- Closes a pool cleaner's dry box and carries both pump motors. Outside is water at 20 kPa.
- Datum: the box's centre, and the joint as height 0.
- Box: 104 × 134 mm, corners 15, 3 mm walls; sealing cord on a 105 × 135 mm line; screw bosses for 2.9 mm at (±58.5, ±20), (±52.2, ±67.2), (±17, ±73.5).
- Motors at (23, −35) and (−23, 35), each on a 2 mm metal plate under the lid, with 2.9 mm screws on a 34 mm square. Through the plate rise a 13 mm spigot, 2.5 mm high, and two screw heads, 6.9 × 1.7 mm, at ±12.5 mm in x. Each loses 5.5 W on average.
- Each 5 mm shaft needs two lip seals, 12 × 4 mm. An impeller hub starts at 13.8.
- The shell's bosses, for 3.5 mm screws, end at height 3, at (±64, ±33).
- A status lamp must show above a deck at 48, through a round-ended hole of 30.1 × 20.1 mm.
- 50,000 a year.

Every hole through this lid is a possible leak, so only the two shafts and the lamp's closed post break its surface inside the seal. PC-ABS, injection moulded, is tough and takes thread-forming screws.

The plate is 3 mm thick, thin enough to pass the motors' heat. The water presses on it with 0.02 × 104 × 134 = 280 N. Ribs 5.5 mm high and 1.8 mm thick make a 26 mm strip four times as stiff as the bare plate.

The motor plates' screws go into blind bosses, and 2 mm pockets clear the motors' screw heads. A tower of 17.6 mm round each shaft holds both seals and ends at 12.8, 1 mm below the hub.

The lamp's post is hollow, 31 × 21 mm at its foot, and tapers by 1° through the deck to height 54, where a lens can close it. A 2 mm lip underneath finds the box, and four ears outside the seal take the shell's screws.

The part in build123d (millimetres):

```python
"""Box lid. The joint, height 0 in the brief, is at z = 104 here."""

from functools import cache
from math import radians, tan
from build123d import *

DRAFT, FINE = 1.0, 0.6  # degrees: walls and ribs; bosses and bores
PILOT_SMALL = 2.3
CLEAR_SMALL, CLEAR_LARGE = 3.2, 3.8
BOSS_D = 7.5
BOX = (104, 134, 15)
BOX_WALL = 3
BOX_TOP = 104
BOX_FLANGE = 6.5
LID_TOP, LID_RIB_H, LID_RIB_T = 107, 5.5, 1.8
LID_SCREWS = [(sx * x, sy * y) for x, y in ((58.5, 20), (52.2, 67.2), (17, 73.5)) for sx in (1, -1) for sy in (1, -1)]
UNIT_SCREWS = [(sx * 64, sy * 33) for sx in (1, -1) for sy in (1, -1)]
POST = (31, 21)
POST_WALL = 2.2
POST_TOP = 158
SMALL_BOSS_D = 6.4
PUMP = (23, -35)
MOTOR_BOSS = (13, 4.5)
MOTOR_SCREW_X = 12.5
MOTOR_PLATE_T = 2
MOTOR_PLATE_PITCH = 34
MOTOR_Z = BOX_TOP - MOTOR_PLATE_T
SEAL = (12, 4)
SEAL_Z = 108.3
TOWER_TOP = SEAL_Z + 2 * SEAL[1] + 0.5
BOTH = (0, 180)


def lean(height, draft=DRAFT):
    return abs(height) * tan(radians(draft))


def turned(*points):
    with BuildPart() as solid:
        with BuildSketch(Plane.XZ):
            Polygon(*points, align=None)
        revolve(axis=Axis.Z)
    return solid.part


def drafted(outline, wide, narrow, draft=DRAFT):
    """A prism with this outline at height `wide`, which tapers toward height `narrow`."""
    solids = []
    for face in outline.faces():
        face = face if face.normal_at().Z > 0 else -face
        solid = Solid.extrude_taper(face, (0, 0, abs(narrow - wide)), draft)
        solids.append(Pos(0, 0, wide) * (solid if narrow > wide else solid.mirror(Plane.XY)))
    return solids[0] if len(solids) == 1 else solids


def peg(d, wide, narrow, draft=FINE):
    return turned((0, wide), (d / 2, wide), (d / 2 - lean(narrow - wide, draft), narrow), (0, narrow))


def rod(d, z0, z1):
    return peg(d, z0, z1, 0)


def pilot(d, mouth, end):
    """A cored hole for a thread-forming screw."""
    return peg(d + 0.1, mouth, end, 0.55)


def oblong(size, grow=0.0):
    """A rectangle (width, length) or a rounded one (width, length, corner), grown all round."""
    with BuildSketch() as outline:
        if len(size) == 3:
            RectangleRounded(size[0] + 2 * grow, size[1] + 2 * grow, size[2] + grow)
        else:
            Rectangle(size[0] + 2 * grow, size[1] + 2 * grow)
    return outline.sketch


def stadium(size, grow=0.0):
    with BuildSketch() as outline:
        SlotOverall(size[0] + 2 * grow, size[1] + 2 * grow)
    return outline.sketch


def around(shape, angles=BOTH):
    return [Rot(0, 0, angle) * shape for angle in angles]


def at(shape, places):
    return [Pos(x, y) * shape for x, y in places]


def both_pumps(shape):
    return around(Pos(*PUMP) * shape)


def motor_plate_screws():
    """Round a pump's axis."""
    return [(sx * MOTOR_PLATE_PITCH / 2, sy * MOTOR_PLATE_PITCH / 2) for sx in (1, -1) for sy in (1, -1)]


def motor_screw_seats():
    return [seat for x in (MOTOR_SCREW_X, -MOTOR_SCREW_X) for seat in both_pumps(Pos(x, 0, BOX_TOP))]


def flange_bridge():
    """Stiffens a long side's flange between its two screws."""
    x, y = LID_SCREWS[0]
    return Pos(x, 0) * Rot(0, 0, 90) * stadium((2 * y + BOSS_D, BOSS_D))


@cache
def make_box_lid():
    rib_top = LID_TOP + LID_RIB_H
    with BuildPart() as lid:
        with BuildSketch(Plane.XY.offset(BOX_TOP)):
            add(oblong(BOX, BOX_FLANGE))
            with Locations(*LID_SCREWS):
                Circle(BOSS_D / 2)
            add(around(flange_bridge()))
            with Locations(*[(x - 4 * x / abs(x), y) for x, y in UNIT_SCREWS]):
                RectangleRounded(19, 11, 3)
        extrude(amount=LID_TOP - BOX_TOP)
        # A rim and a grid of ribs against the water's pressure
        add(drafted(oblong(BOX, 1.5), LID_TOP, rib_top))
        add(drafted(oblong(BOX, -0.5), rib_top, LID_TOP), mode=Mode.SUBTRACT)
        add(at(drafted(oblong((LID_RIB_T, BOX[1])), LID_TOP, rib_top), [(x, 0) for x in (-PUMP[0], 0, PUMP[0])]))
        add(at(drafted(oblong((BOX[0], LID_RIB_T)), LID_TOP, rib_top), [(0, 0), *[(0, side * PUMP[1] + y) for side in (1, -1) for y in (MOTOR_PLATE_PITCH / 2, -MOTOR_PLATE_PITCH / 2)]]))
        # The lamp's post and the seal towers
        add(drafted(stadium(POST), LID_TOP, POST_TOP))
        add(drafted(stadium(POST, -POST_WALL), BOX_TOP, POST_TOP), mode=Mode.SUBTRACT)
        add(both_pumps(peg(17.6, LID_TOP, TOWER_TOP)) + both_pumps(drafted(stadium((2 * MOTOR_SCREW_X + 12, 12)), LID_TOP, LID_TOP + 1.5)))
        boss_r, boss_top, seal_r = (MOTOR_BOSS[0] + 0.1) / 2, MOTOR_Z + MOTOR_BOSS[1] + 0.3, SEAL[0] / 2
        add(both_pumps(turned((0, BOX_TOP), (boss_r + 0.4, BOX_TOP), (boss_r + 0.05, BOX_TOP + 0.4), (boss_r, boss_top), (3.5, boss_top), (3.5, SEAL_Z),
                              (seal_r - 0.04, SEAL_Z), (seal_r + 0.04, TOWER_TOP - 0.5), (seal_r + 0.3, TOWER_TOP), (0, TOWER_TOP))), mode=Mode.SUBTRACT)
        # Blind bosses for the motors' plates, and pockets over the motors' screws: inside the seal, only the shafts' bores and the lamp's post go through the lid
        add([copy for boss in at(peg(SMALL_BOSS_D, LID_TOP, BOX_TOP + 10.3), motor_plate_screws()) for copy in both_pumps(boss)])
        add([copy for hole in at(pilot(PILOT_SMALL, BOX_TOP, BOX_TOP + 8.3), motor_plate_screws()) for copy in both_pumps(hole)], mode=Mode.SUBTRACT)
        add([seat * peg(7.6, 0, 2) for seat in motor_screw_seats()], mode=Mode.SUBTRACT)
        # Below: a lip that finds the box
        with BuildSketch(Plane.XY.offset(BOX_TOP)):
            add(oblong(BOX, -BOX_WALL - 0.2))
            add(oblong(BOX, -BOX_WALL - 1.8), mode=Mode.SUBTRACT)
        extrude(amount=-2)
        add(at(rod(CLEAR_SMALL, BOX_TOP, LID_TOP), LID_SCREWS) + at(rod(CLEAR_LARGE, BOX_TOP, LID_TOP), UNIT_SCREWS), mode=Mode.SUBTRACT)
    return lid.part


result = make_box_lid()
```
